A robot's rear suspension arm is only 19.05 mm thick, yet its wheel stands far outboard and tries to tilt it on its pin. The worst case, after a kerb fall, is 110 N m about the outer bearing point. We need a part that carries the arm steadily on the pin; 100 a year.

Measure from the arm's outer face. The arm has a plain 20 mm bore. The chassis wall is 4.1 mm outboard. The fixed pin has a 12 mm journal which runs from that wall 62.2 mm inward to a shoulder. We stock flanged plastic bushes for it: 12 mm bore, 14 mm outside, 8 mm long under a 1 mm flange.

The arm swings through 26 degrees, in dirt and damp, and shouldn't need grease.

Two bushes inside the arm's own thickness would sit about 11 mm apart and see 10 kN. I use the whole journal instead: a 60 mm sleeve with a bush in each end, their middles 52 mm apart. The inner bush then takes 110 N m / 52 mm = 2.1 kN.

The sleeve is turned from 6061 bar. Its 14 mm bore is reamed in the same chucking as the outer seat, so arm and pin stay true to each other. The seat is 20.05 mm across, a press fit in the arm's bore, and ends at a 22.2 mm shoulder that sets its depth.

It stands 3 mm proud of the arm. With the bush's flange that just clears the chassis wall, and about 0.2 mm of end play remains over the journal.

The weakest section is at the shoulder. There 2.1 kN on a 34 mm lever gives about 120 MPa, under half of the alloy's yield.

CAD program (CadQuery, mm):

```python
"""Swing sleeve. Pressed into the arm, it sets the bushes 52 mm apart against the wheel's overhang.

z = 0 is its outer end, 3 mm outboard of the arm's outer face, and z points outboard."""

import cadquery as cq

LEAD_IN = 0.5
SWING_T = 19.05
SLEEVE_SEAT, SLEEVE_D, SLEEVE_L, SLEEVE_NOSE = 20, 22.225, 60, 3
SWING_BORE = 14

result = (
    cq.Workplane("XY", origin=(0, 0, -SLEEVE_L))
    .circle(SLEEVE_D / 2)
    .extrude(SLEEVE_L - SLEEVE_NOSE - SWING_T)
    .faces(">Z")
    .workplane()
    .circle(SLEEVE_SEAT / 2 + 0.025)
    .extrude(SLEEVE_NOSE + SWING_T)
    .faces(">Z")
    .edges()
    .chamfer(LEAD_IN)
    .faces("<Z")
    .edges()
    .chamfer(0.3)
    .faces(">Z")
    .workplane()
    .hole(SWING_BORE)
    .faces("<Z or >Z")
    .edges(cq.selectors.RadiusNthSelector(0))
    .chamfer(0.3)
)
```
